The battery of our spraying drone stands upright behind the tank, and needs something to stand on. The pack weighs 5 kg and measures 150 mm across the aircraft, 92 fore and aft, and 230 high.

Datum: the pack's middle in plan, level with the undersides of the two side beams. The beams are 20 mm wide, with centre lines 98 mm to each side. M5 bolts come down through each, at the datum and 24 mm aft of it, and take nuts below.

- The pack's foot belongs about 72 mm below the beams.
- Two straps, one from each side, are fixed with M4 screws 15 mm below the beams and 6.5 mm aft. They and pads higher up steady the pack.
- The tank's back wall is 66 mm ahead.

A hard landing makes the pack weigh 150 N. It should drain, and let air reach the pack. 600 a year.

This is a hanging trough, cut by laser from 1.5 mm 5052-H32 and bent. That alloy bends well at a 1.5 mm inside radius, stands the wet, and needs no tool at 600 a year.

The side walls stand 170 mm apart and end in flanges that lie under the beams, where bolts already pass. At 150 N each flange carries 75 N about 12 mm from its bend. Over 78 mm of width that is about 31 MPa.

Lips 8 mm high stand before and behind the pack, 93 mm apart for its 92. They keep its foot in place and stiffen the floor. They stop 48 mm ahead of the pack's middle, clear of the tank.

Eight slots in the floor drain it, and three upright slots in each wall let air through. The strap holes sit between the wall slots, in solid metal.

The part in CadQuery (millimetres):

```python
"""Battery tray. The origin is on the floor's underside, 74 below the beams and 6 ahead of the pack's middle; +y points forward.
TRAY_Y and TRAY_Z are the origin's place in the aircraft."""

import cadquery as cq

REAR_Z = 412
ROOT_LIFT = 2
FRAME_DROP = 19
REAR_BASE = REAR_Z - FRAME_DROP - ROOT_LIFT
BEAM_X = 98
BEAM_H = 30
BEAM_BOLTS = (165, 189)
BEAM_Z = REAR_BASE - BEAM_H / 2
BEAM_LOW = BEAM_Z - BEAM_H / 2
TRAY_T, TRAY_R, TRAY_Z, TRAY_Y, TRAY_L, TRAY_X, TRAY_LIP = 1.5, 1.5, 287, -159, 78, 85, 108
TRAY_SLOTS = [(x, y) for x in (-58, -22, 22, 58) for y in (-19, 19)]
TRAY_SLOT, TRAY_SIDE_SLOT, TRAY_SIDE_SLOTS, TRAY_SIDE_Z = (28, 17), (44, 13), (-25, 0, 25), 37
TRAY_ENDS, TRAY_END_W, TRAY_END_H = (-52.5, 40.5), 130, 8  # lips before and behind the foot of a 5 kg pack, 150 x 92 x 230
STRAP_HOLE = 4.5
STRAP_AT = (-12.5, 346)

TRAY_H = BEAM_LOW - TRAY_Z

r, t = TRAY_R, TRAY_T

# floor, sides and the lips under the beams
tray = (
    cq.Workplane("XZ")
    .moveTo(0, 0)
    .lineTo(TRAY_X - r, 0)
    .tangentArcPoint((TRAY_X + t, r + t), relative=False)
    .lineTo(TRAY_X + t, TRAY_H - t - r)
    .tangentArcPoint((TRAY_X + t + r, TRAY_H - t), relative=False)
    .lineTo(TRAY_LIP, TRAY_H - t)
    .lineTo(TRAY_LIP, TRAY_H)
    .lineTo(TRAY_X + t + r, TRAY_H)
    .tangentArcPoint((TRAY_X, TRAY_H - t - r), relative=False)
    .lineTo(TRAY_X, r + t)
    .tangentArcPoint((TRAY_X - r, t), relative=False)
    .lineTo(0, t)
    .mirrorY()
    .extrude(TRAY_L / 2, both=True)
)

# end lips
(back, front), high = TRAY_ENDS, TRAY_END_H
reach = (front - back) / 2
ends = (
    cq.Workplane("YZ", origin=(0, (back + front) / 2, 0))
    .moveTo(0, 0)
    .lineTo(reach - r, 0)
    .tangentArcPoint((reach + t, r + t), relative=False)
    .lineTo(reach + t, high)
    .lineTo(reach, high)
    .lineTo(reach, r + t)
    .tangentArcPoint((reach - r, t), relative=False)
    .lineTo(0, t)
    .mirrorY()
    .extrude(TRAY_END_W / 2, both=True)
)
tray = tray.union(ends)

# strap holes, one in each side
strap_holes = (
    cq.Workplane("YZ")
    .center(STRAP_AT[0], STRAP_AT[1] - TRAY_Z)
    .circle(STRAP_HOLE / 2)
    .extrude(TRAY_LIP, both=True)
)

floor_slots = cq.Workplane("XY").pushPoints(TRAY_SLOTS).slot2D(*TRAY_SLOT).extrude(t)

side_slots = (
    cq.Workplane("YZ")
    .pushPoints([(y, TRAY_SIDE_Z) for y in TRAY_SIDE_SLOTS])
    .slot2D(*TRAY_SIDE_SLOT, angle=90)
    .extrude(TRAY_LIP, both=True)
)

# bolts up into the beams
bolt_holes = (
    cq.Workplane("XY")
    .pushPoints([(sx * BEAM_X, -y - TRAY_Y) for sx in (1, -1) for y in BEAM_BOLTS])
    .circle(3)
    .extrude(TRAY_H + t)
)

result = tray.cut(strap_holes).cut(floor_slots).cut(side_slots).cut(bolt_holes)
```
